Inside a robot's tilting head a mini servo needs support at its rear end, and the head needs a stop at 40° up. One piece shall do both. 200 a year.

Positions are from the pan axis at the turntable's top, x to the rear, head level. The lid's underside is at z = 25. It has a groove 1.5 deep and 5.2 wide from x = 7 to 29, with 2.5 mm screws coming down at x = 13.5 and 22.5 to 7 mm below the underside.

The servo's case ends at x = 8. Its rear lug, 2.5 thick, lies flat against the piece's left face, with a hole for a 2 x 6.5 mm screw at x = 10.7, z = 13.

The head hinges at x = 22.5, z = -2.5. The turntable's top is free for the stop back to x = 31. If the servo stalls there, the stop takes about 100 N, and the servo pulls back with 60 N.

A plate hanging in the lid's groove can hold the lug on its face and stop the head with its lower edge. The groove takes 5 mm sheet, so I rout the piece from PVC.

The stop is a short heel cut at 40° to the lid, so that it lies flat on the turntable when the head is up. It lands 28.1 to 30.6 behind the pan axis. Rounded corners leave 2.4 mm of flat, and 100 / (2.4 x 5) gives about 8 MPa, which PVC carries.

The front edge stands 0.2 behind the servo's case. The lug's screw takes the servo's pull, at about 60 / (2 x 4) = 8 MPa in the PVC, and the edge catches the case if the screw gives. From there the lower edge slopes down to the heel.

At the lid the plate is 19.6 long. The heel's force bends it there to about 3 MPa, even without the servo's opposite pull. Two 2.0 pilots, 9.5 deep, take the lid's screws, and a 1.6 hole takes the lug's.

CAD program (build123d, mm):

```python
"""Tilt holder, drawn lying flat: x is the brief's x, y is the brief's z, and the face at z = 5 is the left one."""

from functools import cache
from build123d import *

SHEET = 5  # yellow PVC
UP = (Align.CENTER, Align.CENTER, Align.MIN)
TILT_TRAVEL = 40  # up from level
PILOT, PILOT_DEPTH = 2.0, 8  # screws of 2.5
SMALL_PILOT = 1.6
HOUSING = 1.5
PIVOT_X = 22.5
PIVOT_Z = -SHEET / 2
HEAD_HIGH = 25
HEAD_END = 27
FACE_BACK = SHEET - HEAD_END
SLOT_Z = 13
MINI_L = 29.8
MINI_LUG_HOLE = 2.7
MINI_REAR = FACE_BACK + 0.2 + MINI_L
TILT_STOP = [tuple(Vector(x, SHEET / 2).rotate(Axis.Z, TILT_TRAVEL) + Vector(PIVOT_X, PIVOT_Z))[:2] for x in (4.5, 9)]  # lies on the turntable at full tilt
TILT_HOLDER_FRONT = MINI_REAR + 0.2
TILT_HOLDER_LOW = 8
TILT_HOLDER_SCREWS = (13.5, 22.5)
TILT_HOLDER_EDGE = [(x, HEAD_HIGH + HOUSING, (0, -1, 0), PILOT, PILOT_DEPTH + HOUSING) for x in TILT_HOLDER_SCREWS]


def holes(points, d, z=SHEET, depth=None):
    with Locations(*[(x, y, z) for x, y in points]):
        Hole(d / 2, depth)


def edge_pilots(pilots):
    for x, y, way, d, depth in pilots:
        with Locations(Plane((x, y, SHEET / 2), z_dir=way)):
            Cylinder(d / 2, depth, align=UP, mode=Mode.SUBTRACT)


def hanger(*corners):
    """Outline of a holder that hangs from the lid, by its lower corners."""
    with BuildSketch() as outline:
        Polygon(*corners, (corners[-1][0], HEAD_HIGH + HOUSING), (corners[0][0], HEAD_HIGH + HOUSING), align=None)
        fillet([v for v in outline.vertices() if v.Y < HEAD_HIGH], 2)
    return outline.sketch


@cache
def make_tilt_holder():  # its heel is the upper stop of the tilt
    with BuildPart() as holder:
        extrude(hanger((TILT_HOLDER_FRONT, TILT_HOLDER_LOW), *TILT_STOP), amount=SHEET)
        holes([(MINI_REAR + MINI_LUG_HOLE, SLOT_Z)], SMALL_PILOT)
        edge_pilots(TILT_HOLDER_EDGE)
    return holder.part


result = make_tilt_holder()
```
